Gas leaves the pump of a hermetic helium compressor in 48 pulses a second, through a reed valve on top of the pump's upper bearing. A cover over the valve is wanted to smooth them. It must release the gas close to the shaft, where the rotor flings the oil out of it.

Heights are from the bearing's top face, radii from the shaft's axis.

- Valve parts: up to 8.1 mm high, within 45 mm radius. The port is 8 mm wide; the pump sweeps 27 cm³ a turn.
- The bearing's hub, 36 mm across, rises through the cover.
- Fixing: three M4 threads at 56.5 mm radius, at 0, 120 and 240°.
- Nine 10 mm oil drains on the same circle, every 30° from 75 to 315°, must stay open.
- Above: a balance weight turns at 14.8 mm, and the motor's winding begins at 16 mm.
- Around: a shell of 131 mm bore.

The maker has no press tools and builds 400 compressors a year, with one cover each.

With no press tools, a round cover is best spun, so I chose a shallow cup with a flange, from 1.21 mm mild steel sheet. The holes in its flange are drilled in a jig.

The cup is 10 mm high outside and 8.8 mm inside. That clears the valve's screw by 0.7 mm and the turning weight by 4.8 mm. Its 92 mm bore clears the valve parts by 1 mm. The room inside is about π × (46² − 18²) × 8.8 = 49 cm³, nearly twice what the pump sweeps in a turn.

Gas leaves through a 42 mm hole round the hub. The 3 mm ring has an area of π × (21² − 18²) = 368 mm², seven times the port's, so it hardly throttles the flow. It opens right under the balance weight.

The flange is 129 mm across and drops into the shell with 1 mm to spare all round. Nine 10 mm holes continue the oil drains, and three 4.5 mm holes take the screws.

The model, in CadQuery:

```python
"""Muffler. A cup over the reed, drawn upside down: its crown lies on z = 0, and the face at z = MUFFLER_H sits on the bearing. Turned over about the x axis, its holes meet the bearing's. The gas leaves round the bearing's hub, where the rotor flings its oil out."""

import math
import cadquery as cq

CLEAR = {3: 3.4, 4: 4.5, 5: 5.5, 6: 6.6, 8: 8.5}
DRAIN_HOLE_D, DRAIN_HOLE_R, DRAIN_ANGLES = 10, 56.5, range(75, 316, 30)
MUFFLER_T, MUFFLER_R, MUFFLER_H, MUFFLER_BORE, MUFFLER_FLANGE_D, MUFFLER_OUTLET_D = 1.21, 2.5, 10, 92, 129, 42
MUFFLER_SCREW_ANGLES = (0, 120, 240)  # on the circle of the oil drains


def polar(r, angle):
    return r * math.cos(math.radians(angle)), r * math.sin(math.radians(angle))


OIL_DRAINS, MUFFLER_SCREWS = ([polar(DRAIN_HOLE_R, a) for a in angles] for angles in (DRAIN_ANGLES, MUFFLER_SCREW_ANGLES))


def holes(d, places, z0, z1):
    return cq.Workplane("XY", origin=(0, 0, z0)).pushPoints(places).circle(d / 2).extrude(z1 - z0)


inner, wall, rim = MUFFLER_OUTLET_D / 2, MUFFLER_BORE / 2, MUFFLER_FLANGE_D / 2
outer, seat = wall + MUFFLER_T, MUFFLER_H - MUFFLER_T
tight, wide = MUFFLER_R, MUFFLER_R + MUFFLER_T

muffler = (
    cq.Workplane("XZ")
    .moveTo(inner, 0)
    .lineTo(outer - wide, 0)
    .tangentArcPoint((outer, wide), relative=False)
    .lineTo(outer, seat - tight)
    .tangentArcPoint((outer + tight, seat), relative=False)
    .lineTo(rim, seat)
    .lineTo(rim, MUFFLER_H)
    .lineTo(wall + wide, MUFFLER_H)
    .tangentArcPoint((wall, MUFFLER_H - wide), relative=False)
    .lineTo(wall, MUFFLER_T + tight)
    .tangentArcPoint((wall - tight, MUFFLER_T), relative=False)
    .lineTo(inner, MUFFLER_T)
    .close()
    .revolve(360, (0, 0, 0), (0, 1, 0))
)
for d, places in ((DRAIN_HOLE_D, OIL_DRAINS), (CLEAR[4], MUFFLER_SCREWS)):
    muffler = muffler.cut(holes(d, [(x, -y) for x, y in places], seat, MUFFLER_H))

result = muffler
```
